- Job: back the outermost turns of a motor coil, so that they don't press on the insulated yoke behind them.
- Datum: the tooth's centreline and the mid-length of the core.
- The tooth, over its insulation, is 6.1 mm wide at the root and reaches 6.73 mm to each end. Its edges there are rounded to 0.25 mm.
- The coil's outermost turn ends at 47.73 mm from the motor's axis. The slot floor is a cylinder of 48.75 mm radius.
- The coil is up to 9 mm wide here, and its head reaches 8.85 mm from mid-length.
- On the rear, a plastic ring starts 6.74 mm from mid-length and covers this radius.
- Midway to the next tooth, 7.5 degrees away, a foot 2.5 mm wide enters the slot.
- It goes on from the front before winding, and sees winding pull and a varnish bake at up to 180 °C.
- 120,000 a year.

The slot floor is curved, so the room is smallest at the piece's edges: 0.82 mm at 4.4 mm from the centreline. Aramid paper of 0.75 mm fits there, stands the bake and cuts cleanly with a hard punch and die. A steel-rule die is too coarse: it holds about ±0.25 mm, against 0.1 mm of play on the tooth, and its rules hardly fit round legs 1.3 mm wide.

The shape is an arch open to the rear, so that it slides astride the tooth from the front. Its 6.2 mm gap clears the 6.1 mm root. The corners of its throat are 0.3 mm, which clears the tooth's rounded edges: at 0.5 mm, as on the leg ends, they would overlap by about 0.04 mm, and hold the arch some 0.05 mm too far forward. Two legs 1.3 mm wide run down the slots and end 6.48 mm from mid-length, short of the plastic ring.

At 8.8 mm overall it backs nearly the full width of the coil, and still leaves 3.7 mm between neighbours for the foot. The crown reaches 8.5 mm from mid-length, so the highest turns stand 0.35 mm above it. Its 3.2 mm corners follow the coil's rounded head.

The model, in OpenSCAD:

```openscad
// Arch. Drawn flat, its crown toward +Y; the legs run down both slots to the rear face.

$fn = 96;
eps = 0.01;

SHEET = 0.35;  // sheet gauge
SHEETS = 37;
STACK = SHEET * SHEETS;
FACE = STACK / 2;
ROOT_W = 5.6;
COAT = 0.25;
FILM = 0.02;  // varnish, resin or solder between two pieces
ARCH_T = 0.75;
ARCH_W = 8.8;
ARCH_H = 8.5;  // from the middle of the stack
ARCH_R = 3.2;
ARCH_GAP = ROOT_W + 2 * COAT + 0.1;
ARCH_THROAT = FACE + COAT + FILM;
ARCH_CORNER = 0.5;  // at the leg ends
THROAT_CORNER = 0.3;  // in the throat, clear of the tooth's rounded edges

// Cutter that rounds a corner at the origin, its material toward +X and +Y.
module corner(r) {
    difference() {
        translate([-eps, -eps]) square(r + eps);
        translate([r, r]) circle(r);
    }
}

// The gap between the legs, open past their ends.
module throat() {
    below = THROAT_CORNER + eps;
    offset(r = THROAT_CORNER) offset(delta = -THROAT_CORNER)
        translate([-ARCH_GAP / 2, -FACE - below])
            square([ARCH_GAP, FACE + ARCH_THROAT + below]);
}

module outline() {
    difference() {
        translate([-ARCH_W / 2, -FACE]) square([ARCH_W, FACE + ARCH_H]);
        throat();
        for (side = [0, 1]) mirror([side, 0, 0]) {
            translate([ARCH_W / 2, ARCH_H]) rotate(180) corner(ARCH_R);
            translate([ARCH_W / 2, -FACE]) rotate(90) corner(ARCH_CORNER);
            translate([ARCH_GAP / 2, -FACE]) corner(ARCH_CORNER);
        }
    }
}

linear_extrude(height = ARCH_T) outline();
```
